This piece carries battery, circuit boards and a customer's instruments inside a robot's hull, and slides in from the front. Datum: the front bracket's face, on the centre line; distances aft, in mm.
- Front bracket: two M3 threads at 8, 40 to each side.
- Hull guides at 148 and 241: slots 2.6 high and 109 apart at their bottoms, gripping 3 mm of each edge.
- The way in is a round opening, 130 wide, its centre 4 below the tray. The hull's rear wall is at 309.
- Battery: 80 × 44, 0.31 kg, at 100, lifted out upward without tools.
- Instruments: 0.5 kg at 34, M3 on 32 × 32, or strapped.
- Boards, on M3 screws: two at 100, 40.5 to each side, holes 36 apart in a row of three; one at 202, holes 48 × 86; one at 270, holes 62 × 68. Solder sides need 5 mm of air.
- Ten a year.

The guides ask for a flat edge under 2.6 mm thick, so the tray is one flat piece of 2 mm 5052 sheet, laser-cut with no bends. It is 306 mm long and 108 wide, narrowing to 84 at the rear. That passes the 130 mm opening and leaves 2 mm before the rear wall.

Strength isn't the issue. Between the front screws and the first guide, instruments and battery together bend it by about 140 N mm. On a section of 108 × 2² / 6 = 72 mm³ that is 2 MPa.

Two pairs of slots take hook-and-loop straps round the battery, so it comes out without tools. Another pair serves instruments that have no screw holes.

Fourteen holes of 4.2 mm take clinched pillars, which hold the boards 6 mm up, and four more take clinched nuts for the instruments. Clinched parts can't drop off or turn when a board is changed, which is done with the tray out of the hull. These holes are reamed after cutting, because clinching needs a close fit. Two windows, 38 × 52 mm, lie under the rear boards.

CAD program (FreeCAD, mm):

```python
"""Tray, its underside at z = 0. Stations x run aft, and the front bracket's face is at x = 164."""

import math

import FreeCAD as App
import Part
from FreeCAD import Vector

SIDES = (-1, 1)  # left, right
GLUE_GAP = 0.2
CLEAR = {2: 2.4, 2.5: 2.9, 3: 3.4, 4: 4.5, 5: 5.5}  # clearance holes, ISO 273 medium
COLLAR_X = 164
FRONT_HATCH = dict(at=(264, 0, 52), slope=0, length=116, width=108, along=4, across=18, to_fin=1)
CLINCH = {3: (6.3, 1.5, 4.2), 5: (8.7, 2, 6.4)}  # self-clinching nuts: body, its height, hole
TRAY_X, TRAY_END, TRAY_T, TRAY_HALF, TRAY_TAPER = COLLAR_X + 1, 471, 2, 54, (420, 42)
TRAY_SCREWS = [(172, -40), (172, 40)]
BATTERY, BATTERY_X, STRAP_W, STRAP_T = (80, 44, 46), FRONT_HATCH["at"][0], 16, 1.5  # 21700 cells two by two, their protection board at one end and 3 mm of foam on top; it lifts out through the front hatch
STRAP_XS = (BATTERY_X - 18, BATTERY_X + 18)
PAYLOAD_X, PAYLOAD_SCREWS, PAYLOAD_STRAP = 198, (32, 32), 52  # four M3 nuts and two strap slots
SERVO_BOARD = dict(size=(80, 27), at=(BATTERY_X, 40.5), holes=[(-36, 0), (0, 0), (36, 0)],
                   sockets=dict(servo1=(-25, -8), servo2=(-11, -8), servo3=(11, -8), servo4=(25, -8), supply=(-20, 8.5), signals=(18, 8.5)))
POWER_BOARD = dict(size=(56, 96), at=(366, 0), holes=[(x, y) for x in (-24, 24) for y in (-43, 43)],
                   sockets=dict(battery=(-8, 0), left=(-8, -31), right=(-8, 31), hatch=(22, 29), logic=(22, -20)))
CONTROL_BOARD = dict(size=(70, 76), at=(434, 0), holes=[(x, y) for x in (-31, 31) for y in (-34, 34)],
                     sockets=dict(logic=(-30, -18), radio=(-23, 0), head=(-30, 19), left=(-15, -33), right=(-15, 33), stepper=(17, -25), home=(3, -25), bow=(-7, 26), stern=(3, 25), depth=(18, 25), payload=(16, 33)))


def polygon(points):
    """A closed outline; a third number rounds that corner."""
    spots = [Vector(x, y, 0) for x, y, r in points]
    corners = []
    for i, p in enumerate(spots):
        r = points[i][2]
        a = (spots[i - 1] - p).normalize()
        b = (spots[(i + 1) % len(spots)] - p).normalize()
        half = a.getAngle(b) / 2
        reach = r / math.tan(half)
        middle = p + (a + b).normalize() * (r / math.sin(half) - r)
        corners.append((p + a * reach, middle, p + b * reach))
    edges = []
    for i, corner in enumerate(corners):
        edges.append(Part.LineSegment(corners[i - 1][2], corner[0]).toShape())
        edges.append(Part.Arc(*corner).toShape())
    return Part.Face(Part.Wire(edges))


def slot(length, width, r, spot):
    x, y = spot
    outline = polygon([(x - length / 2, y - width / 2, r), (x + length / 2, y - width / 2, r),
                       (x + length / 2, y + width / 2, r), (x - length / 2, y + width / 2, r)])
    return outline.extrude(Vector(0, 0, TRAY_T))


def discs(d, spots):
    return [Part.makeCylinder(d / 2, TRAY_T, Vector(x, y, 0)) for x, y in spots]


def grid(pitch, middle=(0, 0)):
    return [(middle[0] + a * pitch[0] / 2, middle[1] + b * pitch[1] / 2) for a in SIDES for b in SIDES]


STANDOFF_SPOTS = [(SERVO_BOARD["at"][0] + side * x, side * (SERVO_BOARD["at"][1] + y)) for side in SIDES for x, y in SERVO_BOARD["holes"]]
STANDOFF_SPOTS += [(board["at"][0] + x, board["at"][1] + y) for board in (POWER_BOARD, CONTROL_BOARD) for x, y in board["holes"]]
PAYLOAD_SPOTS = grid(PAYLOAD_SCREWS, (PAYLOAD_X, 0))

edge = [(TRAY_X, TRAY_HALF, 3), (TRAY_TAPER[0], TRAY_HALF, 20), (TRAY_END, TRAY_TAPER[1], 4)]
tray = polygon([(x, -y, r) for x, y, r in edge] + edge[::-1]).extrude(Vector(0, 0, TRAY_T))

strap_spots = [(x, s * (BATTERY[1] + STRAP_T) / 2) for x in STRAP_XS for s in SIDES] + [(PAYLOAD_X, s * PAYLOAD_STRAP / 2) for s in SIDES]
cuts = [slot(STRAP_W + 2 * GLUE_GAP, 2 * STRAP_T, 0.6, spot) for spot in strap_spots]
cuts += [slot(38, 52, 6, board["at"]) for board in (POWER_BOARD, CONTROL_BOARD)]
cuts += discs(CLEAR[3], TRAY_SCREWS)
cuts += discs(CLINCH[3][2], STANDOFF_SPOTS + PAYLOAD_SPOTS)

result = tray.cut(cuts)
Part.show(result)
```
